A quadcopter lands on four feet, one under each motor, which also guard the arms' tips in a crash. Datum: the motor's axis on the arm's underside, x outward, z up, in mm.

- The arm's tip is 7 thick. It is 22 wide as far as x = 9.5, then tapers to 7 wide at x = 22.5.
- Two M3 motor screws come up at (6.7, ±6.7). They tighten on brass sleeves, 4.5 across and 2.5 long, that stand against the arm. The heads are 5.7 across.
- Two more motor screws, at (−6.7, ±6.7), tighten straight on the arm. Their heads, 5.7 across and 1.65 high, stand out below it, and the foot must clear them.
- The ground is at z = −10.
- The loaded craft weighs 45 N and may come down on one foot, on stones or grass.
- The motor's leads come in along the top of the arm from behind.
- 48,000 a year.

A foot that takes hard landings should give and spring back, so I mould it in TPU. The mould parts on the plane of the arm's underside.

A rim, 2 mm thick at its base and 1.5 mm at the top, wraps the tip up to the arm's full 7 mm, with 0.1 mm of play at the base. It is open towards the craft. Its faces have 2° of draft.

Below, a keel tapers to a narrow sole of about 37 mm². All 45 N on one foot presses 1.2 MPa there. A pocket of 14 × 4.4 mm, 5.5 mm deep, cores the keel from above, so that its walls cool at much the same rate as the rest.

Soft plastic would creep under a tight screw. The holes are therefore 4.4 mm, a press fit for the 4.5 mm sleeves, and the floor there is 2.7 mm thick. The heads stop on the 2.5 mm sleeves and pinch the foot by only 0.2 mm. Counterbores of 6.2 mm, widening downward, admit the heads.

The part in CadQuery (millimetres):

```python
"""Foot. A faceted bumper round the arm's tip, with a keel to land on."""

import math
import cadquery as cq

ARM_T = 7
ARM_Z = 10  # the feet lift the arms so far off the floor
MOTOR_PAD_W = 22
PAD_FRONT = 9.5
PAD_TIP = 22.5
TIP_W = 7
MOTOR_PCD = 19
FOOT_WALL, FOOT_PLAY, FOOT_BACK, FOOT_DRAFT, FOOT_SEAT, COUNTERBORE_D = 2, 0.1, -1, 2, 2.7, 6.2
BUSH_HOLE = 4.4
SOLE_T, SOLE_EDGE = 4.5, [(21, 3), (9.5, 10.5), (0.5, 10.5)]
KEEL_TOP = [(24, 1.4), (13, 5.5), (-1, 5), (-9, 1.5)]
KEEL_WAIST = [(22, 1.2), (12.5, 5), (0, 4.5), (-5, 1.4)]
KEEL_BOTTOM = [(15.5, 0.6), (11, 1.6), (4, 1.6), (2, 0.6)]
FOOT_POCKET_X, FOOT_POCKET_L, FOOT_POCKET_W, FOOT_POCKET_H = 8, 14, 4.4, 5.5  # cores the keel out


def square(side, x=0):
    """The four corners of a hole pattern."""
    return [(x + a * side / 2, b * side / 2) for a in (1, -1) for b in (1, -1)]


def both_sides(half):
    """A whole outline from its half on +y."""
    return [*half, *((x, -y) for x, y in reversed(half) if y)]


MOTOR_HOLES = square(MOTOR_PCD / math.sqrt(2))  # the outer two first


def motor_pad(x=0, grow=0):
    """The half outline of an arm's tip, about a motor at x."""
    return [(x + PAD_TIP + grow, TIP_W / 2 + grow / 2), (x + PAD_FRONT + grow / 4, MOTOR_PAD_W / 2 + grow)]


def foot_pocket():
    """The core of the keel."""
    return (
        cq.Workplane("XY")
        .center(FOOT_POCKET_X, 0)
        .slot2D(FOOT_POCKET_L, FOOT_POCKET_W)
        .extrude(-FOOT_POCKET_H, taper=FOOT_DRAFT)
    )


def level(half, z):
    return cq.Wire.makePolygon([cq.Vector(x, y, z) for x, y in both_sides(half)], close=True)


def faceted(*levels):
    """A solid with ruled sides through the levels."""
    return cq.Workplane(obj=cq.Solid.makeLoft(list(levels), True))


def rim(grow, back=FOOT_BACK):
    return [*motor_pad(grow=grow), (back, MOTOR_PAD_W / 2 + grow)]


lean = ARM_T * math.tan(math.radians(FOOT_DRAFT))
outside = FOOT_PLAY + FOOT_WALL

bumper = faceted(
    level(SOLE_EDGE, -SOLE_T),
    level(rim(outside), 0),
    level(rim(outside - lean, FOOT_BACK + 2), ARM_T),
)
arm_space = faceted(
    level(rim(FOOT_PLAY, FOOT_BACK - 1), 0),
    level(rim(FOOT_PLAY + lean, FOOT_BACK - 1), ARM_T),
)
keel = faceted(level(KEEL_BOTTOM, -ARM_Z), level(KEEL_WAIST, -SOLE_T), level(KEEL_TOP, 0))

counterbores = (
    cq.Workplane("XY", origin=(0, 0, -FOOT_SEAT))
    .pushPoints(MOTOR_HOLES[:2])
    .circle(COUNTERBORE_D / 2)
    .extrude(-ARM_Z, taper=-FOOT_DRAFT)
)
bush_holes = (
    cq.Workplane("XY")
    .pushPoints(MOTOR_HOLES[:2])
    .circle(BUSH_HOLE / 2)
    .extrude(-FOOT_SEAT)
)

result = (
    bumper.cut(arm_space)
    .union(keel)
    .cut(foot_pocket())
    .cut(counterbores)
    .cut(bush_holes)
)
```
